The sheet deck of a small load carrier needs support ahead of its front hatch, and the hatch's two ribs need something to hang from. This member spans the steel hull between its side plates, whose inner faces are 964 mm apart, and is welded to both. The deck's underside rests on it.

Measured from the middle axle, the hatch opening begins at y = -1,120 mm, and the leaning front plate is at about y = -1,280 at this height. Air filters on that plate are lifted out beneath the member, so keep it shallow. Two hangers are welded to its rear face, 145 mm either side of the middle. With the whole 400 kg load on the front hatch, each hanger brings 981 N down, 49 mm behind that face. The hull is powder coated after welding. We build 60 vehicles a year.

Two loads of 981 N, each 337 mm from its end, give 331 N m between the hangers, taking the ends as hinged. A 40 x 40 x 2 mm square tube in S235 has a section modulus of about 3.5 cm³, so it sees roughly 95 MPa, and a little over 100 MPa at the vent. The loads hang 69 mm behind the tube's middle and so twist it with 68 N m toward each end, but in a closed section that adds only about 12 MPa of shear. That leaves a factor of two to yield in only 40 mm of depth, and the flat faces suit the deck above and the hangers behind.

It is sawn square to 964 mm and needs no end plates, because the hull sides close it. Closed like that, it would trap hot air during welding and in the coating oven. One 5 mm hole in the middle of the underside vents it and lets any water drip out.

CAD program (FreeCAD, mm):

```python
"""Nose beam."""

import math
import FreeCAD as App
import Part
from FreeCAD import Vector

PLATE = 3
HULL_HALF = 485
HULL_IN = HULL_HALF - PLATE
RAIL, RAIL_WALL, RAIL_R = 40, 2, 4


def rounded_rectangle(w, h, r):
    y, z = w / 2 - r, h / 2 - r
    arcs = []
    for i, (cy, cz) in enumerate([(y, z), (-y, z), (-y, -z), (y, -z)]):
        angles = [math.radians(90 * i + a) for a in (0, 45, 90)]
        arcs.append([Vector(0, cy + r * math.cos(a), cz + r * math.sin(a)) for a in angles])
    edges = []
    for i, arc in enumerate(arcs):
        edges.append(Part.Arc(*arc).toShape())
        edges.append(Part.LineSegment(arc[2], arcs[(i + 1) % 4][0]).toShape())
    return Part.Face(Part.Wire(edges))


def box_tube(w, h, wall=RAIL_WALL, r=RAIL_R):
    outer = rounded_rectangle(w, h, r)
    return outer.cut(rounded_rectangle(w - 2 * wall, h - 2 * wall, r - wall))


def across(sketch, half):
    """A section drawn in y and z, run across the vehicle."""
    return sketch.translated(Vector(-half, 0, 0)).extrude(Vector(2 * half, 0, 0))


def vented_tube(half):
    tube = across(box_tube(RAIL, RAIL), half)
    vent = Part.makeCylinder(5 / 2, 2 * RAIL_WALL, Vector(0, 0, -RAIL / 2 - RAIL_WALL / 2))
    return tube.cut(vent)


def make_nose_beam():
    """Carries the deck ahead of the front hatch.

    Drawn about its own middle, which lies 1170 ahead of the middle axle (y = -1170) and 20 below the deck's underside; z is up.
    """
    return vented_tube(HULL_IN)


result = make_nose_beam()
Part.show(result)
```
